This pin joins the two halves of a single-cylinder racing crankshaft and is the inner track of the rod's roller bearing. Take the pin's middle as datum.

On each side a web grips it by friction, in a hole of 22.887 to 22.900 mm from 9.8 to 29 mm; the pin ends flush at 29. Between the webs run 16 needle rollers, 4 mm in diameter and 13.8 long, in a rod bore of 31.000 to 31.007. Radial play must be 0.025 to 0.040 mm.

Oil at 3 bar arrives from a 4 mm drilling in one web, 18 mm from the middle, on the side facing the crank axis. It has to reach the rollers. Plugs of 8.53 to 8.54 x 8 mm are available.

The rod presses with 15.3 kN toward the crank axis and pulls with 11 kN away from it, at 9,000 rpm. The main bearings react 39 mm either side of the middle.

Bore, rollers and play leave one diameter, 22.969 to 22.975 mm. The same diameter is 0.069 to 0.088 mm tight in the webs, so I grind the pin plain from end to end, with no step to start a crack.

Bending is worst in the middle: 7.65 kN x (39 - 3.45) mm = 272 N m, or 230 MPa with a 7.5 mm bore. Rollers want a hard surface and bending a tough core, so the pin is turned from 16MnCr5 bar, case-hardened and ground.

The bore carries the oil, with an 8.5 mm plug seat at each end. I drill a 3 mm inlet in both gripped lengths, so either end can go into the feeding web. The 2 mm outlet sits mid-track and a quarter turn from the inlets, away from push and pull. All three are countersunk. A slim lead, 0.4 mm deep and 1.5 long, starts each end in its web.

The part in CadQuery (millimetres):

```python
"""Crankpin. The crank's axis lies toward -x."""

from math import copysign, radians, tan
import cadquery as cq

WEB_OUT = 29
OILWAY_AT = 18
TRACK_D = 23
BIG_END_PLAY = 0.025
PIN_LEAD, PIN_BORE = (0.4, 1.5), 7.5
PIN_INLET, PIN_OUTLET = (3, 5), (2, 2.8)  # oil holes and their countersinks
PLUG_D = 8.5
PLUG_L = 8
PLUG_MOUTH = 9.5
PIN_D = TRACK_D - BIG_END_PLAY
DRILL_POINT = 140


def point_length(d):
    return d / 2 / tan(radians(DRILL_POINT / 2))


def centre_length(d):
    return d / 2 / tan(radians(30))


def both_ends(end):
    """An outline that is the same above and below z = 0."""
    return end + [(r, -z) for r, z in reversed(end)]


def centre_outline(face, mouth_d, hole_d, floor, next_d=0):
    """A 60 degree centre in the face at that z, and its drilling to z = floor, whose point runs into a hole of next_d."""
    way = copysign(1, floor - face)
    return [(mouth_d / 2, face), (hole_d / 2, face + way * centre_length(mouth_d - hole_d)),
            (hole_d / 2, floor), (next_d / 2, floor + way * point_length(hole_d - next_d))]


end = [(PIN_D / 2, WEB_OUT - PIN_LEAD[1]), (PIN_D / 2 - PIN_LEAD[0], WEB_OUT),
       *centre_outline(WEB_OUT, PLUG_MOUTH, PLUG_D, WEB_OUT - PLUG_L, PIN_BORE)]
pin = (
    cq.Workplane("XZ")
    .polyline(both_ends(end))
    .close()
    .revolve(360, (0, 0, 0), (0, 1, 0))
)
pin = (
    pin.copyWorkplane(cq.Workplane("ZY", origin=(-PIN_D / 2, 0, 0)))
    .pushPoints([(OILWAY_AT, 0), (-OILWAY_AT, 0)])
    .cskHole(*PIN_INLET, 90, depth=PIN_D / 2)
)
pin = (
    pin.copyWorkplane(cq.Workplane("XZ", origin=(0, -PIN_D / 2, 0)))
    .pushPoints([(0, 0)])
    .cskHole(*PIN_OUTLET, 90, depth=PIN_D / 2)
)

result = pin
```
